For the flat deck of a model submarine we need two identical covers a year. Under them are the lifting eyes, trim weights, charging socket and air filler, so they come off every working day.

Each opening is 163 long and 159 wide, with 13.5 corner radii, in a plastic deck that can creep 1.5 mm along the hull as the temperature changes. Below it a 50 mm wide aluminium frame, cut away over the middle 100 mm, crosses the opening, 5.6 under the deck's surface. Its middle is 15 off the opening's middle, lengthwise. On that line it offers two M5 threads, 64 either side of the centre line.

The space below floods with fresh water, so there is no pressure to hold. A hand may lean on any edge with 100 N. At one opening the deck falls by 1.5 mm toward the aft edge. Nothing may stand more than 1 mm above the deck, since the flow runs over it.

A flat plate is all this takes: 5 mm ABS sheet, cut out on a router, then drilled and countersunk in a jig. A laser would melt the edges, and ABS gives off poisonous fumes under it. It lies on the frame with its top 0.6 below the deck there. Where the deck falls, the aft edge stands 0.9 proud, just inside the 1 mm.

The plate is 160 × 156 with 12 mm corners. That leaves 1.5 all round, just what the deck can creep.

Two countersunk M5 screws go into the frame's threads. They are the only fixing, so the cover comes off quickly. Being fixed to the frame, it stays put while the deck moves round it.

The long end hangs 70 mm past the frame. With 100 N on its edge, bending there averages 100 × 70/650 = 11 MPa, about a quarter of what ABS bears. It dips some 4 mm under the hand and springs back.

CAD program (CadQuery, mm):

```python
"""Hatch."""

import cadquery as cq

HATCH, HATCH_OFFSET, HATCH_T, HATCH_PITCH = (160, 156, 12), 15, 5, 128  # over lifting eyes, trim discs, charging socket, air filler and gauge
CLEAR = {3: 3.4, 4: 4.5, 5: 5.5, 6: 6.6, 8: 9}


def countersunk(wp, d, depth):
    """For ISO 10642."""
    return wp.cskHole(CLEAR[d], 2 * 1.12 * d, 90, depth)


length, width, corner_r = HATCH

hatch = (
    cq.Workplane("XY", origin=(HATCH_OFFSET, 0, 0))
    .box(length, width, HATCH_T, centered=(True, True, False))
    .edges("|Z")
    .fillet(corner_r)
)
hatch = countersunk(
    hatch.faces(">Z")
    .workplane(origin=(0, 0, HATCH_T))
    .pushPoints([(0, HATCH_PITCH / 2), (0, -HATCH_PITCH / 2)]),
    5,
    HATCH_T,
)

result = hatch
```
